Two of these cross the cabinet of a table football game. Each keeps the side walls from spreading and holds up the middle of the playing field.

- The walls are 12 mm thick, with inner faces 586 mm apart.
- Measured down from the cabinet's rim, the field's underside is at 89 mm and must rest on the piece.
- An M4 screw comes through each wall at 97 mm down and reaches 28 mm past its inner face. It has to pull the wall up tight, and to stand being undone and tightened again.
- In storage a pair of folding legs hangs lightly against one of the pieces.
- It is out of sight, in a dry room.

Quantity: 40,000 a year.

This is a hidden strut that mostly sees tension from its screws, so planed pine, 24 x 22 mm, sawn to 586 mm with the grain lengthwise, is enough. It needs no finish.

The joint decides the rest. A screw driven into end grain holds poorly and strips when it is tightened again. Instead, each end has a clear bore, 4.5 mm across and 30 mm deep, and an 8 mm hole right across it, 22 mm from the end. A slotted cross dowel with an M4 thread goes in there. The screw passes fully through it, since its tip is at 28 mm and the dowel ends at 26. The pull then bears on the 18 mm of wood between the dowel and the end.

The piece lies 89 to 111 mm below the rim, so the bores sit 3 mm off its centre, toward the field, to meet the screws at 97 mm.

The model, in FreeCAD:

```python
"""Brace. Ties the sides together by a screw and cross dowel at each end.

The origin is at the piece's centre, 100 mm below the cabinet's rim; Z runs from wall to wall and +Y points up to the field.
"""

import FreeCAD as App
import Part
from FreeCAD import Vector

WIDTH = 610
BOARD = 12
INSIDE = WIDTH - 2 * BOARD
FIELD_DOWN = 83
FIELD_T = 6
FIELD_UNDER = FIELD_DOWN + FIELD_T
BRACE_SCREW_DOWN = 97
BRACE_W = 24
BRACE_T = 22
BRACE_BORE_L = 30
DOWEL_D = 8
DOWEL_IN = 22
PANEL_CLEAR = 4.5
BOTH = (-1, 1)

BRACE_BORES = [(0, FIELD_UNDER + BRACE_T / 2 - BRACE_SCREW_DOWN)]
DOWEL_Y = INSIDE / 2 - DOWEL_IN

bores = [
    Part.makeCylinder(PANEL_CLEAR / 2, BRACE_BORE_L, Vector(x, y, INSIDE / 2 - BRACE_BORE_L))
    for x, y in BRACE_BORES
]
mirrored_bores = [bore.mirror(Vector(0, 0, 0), Vector(0, 0, 1)) for bore in bores]

dowels = [
    Part.makeCylinder(DOWEL_D / 2, 2 * BRACE_T, Vector(0, -BRACE_T, s * DOWEL_Y), Vector(0, 1, 0))
    for s in BOTH
]

brace = Part.makeBox(
    BRACE_W, BRACE_T, INSIDE, Vector(-BRACE_W / 2, -BRACE_T / 2, -INSIDE / 2)
)
for tool in bores + mirrored_bores + dowels:
    brace = brace.cut(tool)

result = brace
Part.show(result)
```
